A servo rotor needs something at each end of its magnets from which we can take weight to balance it. The same piece should protect the rotor's thin glass band while the rotor is pushed into the stator, because the magnets pull it against the bore.

The steel shaft has a ground seat there, 12.54 mm across and 3 mm long, which ends at the 14.6 mm face of the magnets' core. The magnets end 0.2 mm behind that face. The band is 19.7 mm across and the stator's bore is 20.4. The rotor runs at up to 5000 r/min and may get 100 K hotter than the room. There are two to a motor, so 100,000 a year.

Steel beside the magnets' ends would short-circuit part of their field, so the plate is brass, which is also heavy and drills cleanly. It is a plain ring, turned from bar.

At 19.8 mm it stands 0.05 mm proud of the band all round, so it touches the bore first, and it still runs 0.3 mm clear. It is 2 mm thick on the 3 mm seat. A 2 mm hole drilled 1.5 mm deep at 8 mm radius, measured to the tip of the drill's 0.6 mm point, takes away 0.029 g, or 0.23 g mm, and leaves 0.5 mm of brass in front of the magnets.

The 12.5 mm bore gives 0.04 mm of interference. Brass outgrows steel by about 0.011 mm over 100 K at this diameter, so most of the grip remains. The plate goes on warm, and a 0.3 mm chamfer leads the bore onto the shaft.

CAD program (OpenSCAD, mm):

```openscad
// Balance plate.

$fn = 96;

LEAD_IN = 0.3;
BALANCE_D = 19.8;
BALANCE_T = 2;
BALANCE_BORE_D = 12.5;

BALANCE_RIM = [
    [BALANCE_D / 2 - LEAD_IN, 0],
    [BALANCE_D / 2, LEAD_IN],
    [BALANCE_D / 2, BALANCE_T]
];
BALANCE_BORE = [
    [BALANCE_BORE_D / 2, BALANCE_T],
    [BALANCE_BORE_D / 2, LEAD_IN],
    [BALANCE_BORE_D / 2 + LEAD_IN, 0]
];

rotate_extrude()
    polygon(concat(BALANCE_RIM, BALANCE_BORE));
```
